A small gear motor opens a robot's door through a crank that must slip when someone forces the door. Design the piece between motor and crank, 12,000 a year.

Distances run along the shaft from the motor's mounting face. The shaft is 6 mm across, ends at 14 mm, and has a flat 5.5 mm across from 3 mm on. A bracket covers the face up to 1.9 mm, with screw heads up to 3.6 mm high that start 9 mm from the axis. The crank is 13.04 mm long, occupies 11.2 to 24.3 mm and has an 11.5 mm bore. In it sits a tolerance ring for a 10 mm shaft, 10 mm wide, that slips at 2 N m. The crank's hub turns in a bush of the frame, which takes the rod's side force. The crank must not walk off while it slips. A rod sweeps past at 26.7 mm.

The piece grips the motor shaft firmly and lets the crank slip, so it has two diameters. A 16 mm collar, 8 mm long, takes an M4 set screw onto the shaft's flat through 5 mm of wall. It passes inside the bracket's screw heads. A 10 mm spigot carries the tolerance ring.

The crank lies between the collar's shoulder and a DIN 471 circlip. Its groove, 9.6 mm across and 1.1 mm wide, starts 13.1 mm from the shoulder, so the crank turns with up to 0.16 mm of end play but cannot creep off. The overall length of 22.9 mm ends about 0.5 mm short of the rod.

With the 6 mm bore right through, the spigot's wall is 2 mm. At 2 N m it sees 2,000 × 5 / 854 = 12 MPa. Free-cutting steel suits it: spigot, groove and bore are turned in one chucking, so that the crank runs true to the motor.

The part in build123d (millimetres):

```python
"""Door coupling. A set screw bears on the motor's flat; the spigot drives the crank through a tolerance ring, which slips before the gears strip.
The crank lies between the collar and a circlip, so that it stays on while it slips.
z = 0 is the collar's end, 3.24 mm from the motor's mounting face; z points away from the motor."""

from build123d import *

UP = (0, 0, 1)
DOWN = (0, 0, -1)
ON = (Align.CENTER, Align.CENTER, Align.MIN)
TOLERANCE_RING = (10, 11.5, 10)
COUPLING_D, COUPLING_L, COUPLING_COLLAR, COUPLING_BORE = 16, 22.9, 8, 6
COUPLING_GROOVE, COUPLING_CHAMFER = (9.6, 21.1, 1.1), 0.1  # groove for DIN 471 10


def at(x, y, z, way=UP):
    """A place whose z axis points the given way."""
    return Location(Plane((x, y, z), x_dir=(0, 0, -way[0]) if way[0] else (1, 0, 0), z_dir=way))


groove_d, groove_at, groove_w = COUPLING_GROOVE
with BuildPart() as coupling:
    Cylinder(COUPLING_D / 2, COUPLING_COLLAR, align=ON)
    Cylinder(TOLERANCE_RING[0] / 2, COUPLING_L, align=ON)
    chamfer(coupling.edges().sort_by(Axis.Z)[0], 0.5)
    chamfer(coupling.edges().sort_by(Axis.Z)[-1], COUPLING_CHAMFER)
    with BuildSketch(Plane.XY.offset(groove_at)):
        Circle(COUPLING_D / 2)
        Circle(groove_d / 2, mode=Mode.SUBTRACT)
    extrude(amount=groove_w, mode=Mode.SUBTRACT)
    with Locations(at(0, 0, COUPLING_L), at(0, 0, 0, DOWN)):
        CounterSinkHole(COUPLING_BORE / 2, COUPLING_BORE / 2 + 0.3, counter_sink_angle=90)
    with Locations(at(0, 0, COUPLING_COLLAR / 2, (1, 0, 0))):
        Cylinder(4 / 2, COUPLING_D, align=ON, mode=Mode.SUBTRACT)

result = coupling.part
```
